A safety scanner of 0.67 kg hangs upside down at the corner of a transport robot, and this bracket must hold it so that its scan plane can be set level and stays so over 4 mm floor steps. With x and y from the vehicle's centre and z from the underside of the frame's top plate, the scanner's axis is at (602, 462), its mounting face, 100 across, looks up at z -60 and has M5 threads on a 50 x 50 square, and the top plate, which ends at y 468, offers countersunk M5 holes at (536, 426) and (536, 456). The skin's corner curves round the bracket with an inside radius of 123 about (577, 409), and 240 are needed a year.

Levelling decides the shape. I leave a 2 mm gap between bracket and scanner. Four tapped M5 holes on 50 x 74 take set screws that push, and four clear holes on 50 x 50 take screws that pull. Working against each other, they tilt the scanner and then lock it without springs or shims.

The bracket is a Z of 4.76 mm S235, laser-cut and bent twice at an inside radius of 6. One flange lies under the top plate, the web drops 58 mm, and the lower flange reaches over the scanner. The weight is about 7 N at 66 mm from the screws, which is next to nothing for a section 94 wide. The thickness is there for stiffness and for six turns of M5 thread.

The width of 94 leaves 10 mm outside the set screws. The two upper holes sit off the middle, because the top plate ends at y 468. The outer corner of the lower flange stays about 6 mm inside the skin.

CAD program (CadQuery, mm):

```python
"""Scanner hanger, in its place on the vehicle. Here z counts from the floor: the brief's z 0, the underside of the top plate, is TOP_Z = 292.48."""

import cadquery as cq

T5 = 4.76
BEND_R = 6
CLEAR = {3: 3.4, 4: 4.5, 5: 5.5, 6: 6.6, 8: 9, 10: 11, 12: 13.5}  # clearance holes; a hole at a thread's own size is tapped
HEIGHT = 302
DECK_Z = HEIGHT - T5
TOP_Z = DECK_Z - T5  # underside of the top plate
SCAN_Z, SCANNER_X, SCANNER_Y, SCANNER_PLANE, SCANNER_HOLES = 182, 602, 462, 50.5, 50
SCANNER_BASE = SCAN_Z + SCANNER_PLANE
JACK_GAP, JACK_SCREWS = 2, (SCANNER_HOLES, 74)  # four set screws push and four screws pull, to level the scan plane
HANGER_X, HANGER_W, HANGER_SCREWS = 556, 94, [(536, 426), (536, 456)]

seat = SCANNER_BASE + JACK_GAP
hanger = (
    cq.Workplane("XZ", origin=(0, SCANNER_Y, 0))
    .polyline([
        (HANGER_X - 34, TOP_Z - T5),
        (HANGER_X - T5, TOP_Z - T5),
        (HANGER_X - T5, seat),
        (SCANNER_X + 36, seat),
        (SCANNER_X + 36, seat + T5),
        (HANGER_X, seat + T5),
        (HANGER_X, TOP_Z),
        (HANGER_X - 34, TOP_Z),
    ])
    .close()
    .extrude(HANGER_W / 2, both=True)
)

# the two bends, inside and outside
for x, z, radius in [
    (HANGER_X - T5, TOP_Z - T5, BEND_R),
    (HANGER_X, seat + T5, BEND_R),
    (HANGER_X, TOP_Z, BEND_R + T5),
    (HANGER_X - T5, seat, BEND_R + T5),
]:
    hanger = hanger.edges("|Y").edges(cq.selectors.NearestToPointSelector((x, SCANNER_Y, z))).fillet(radius)

top_face = cq.Workplane("XY", origin=(0, 0, TOP_Z))
seat_face = cq.Workplane("XY", origin=(SCANNER_X, SCANNER_Y, seat + T5))
hanger = (
    hanger
    .copyWorkplane(top_face).pushPoints(HANGER_SCREWS).hole(5)
    .copyWorkplane(seat_face).rarray(*JACK_SCREWS, 2, 2).hole(5)
    .copyWorkplane(seat_face).rarray(SCANNER_HOLES, SCANNER_HOLES, 2, 2).hole(CLEAR[5])
)

result = hanger
```
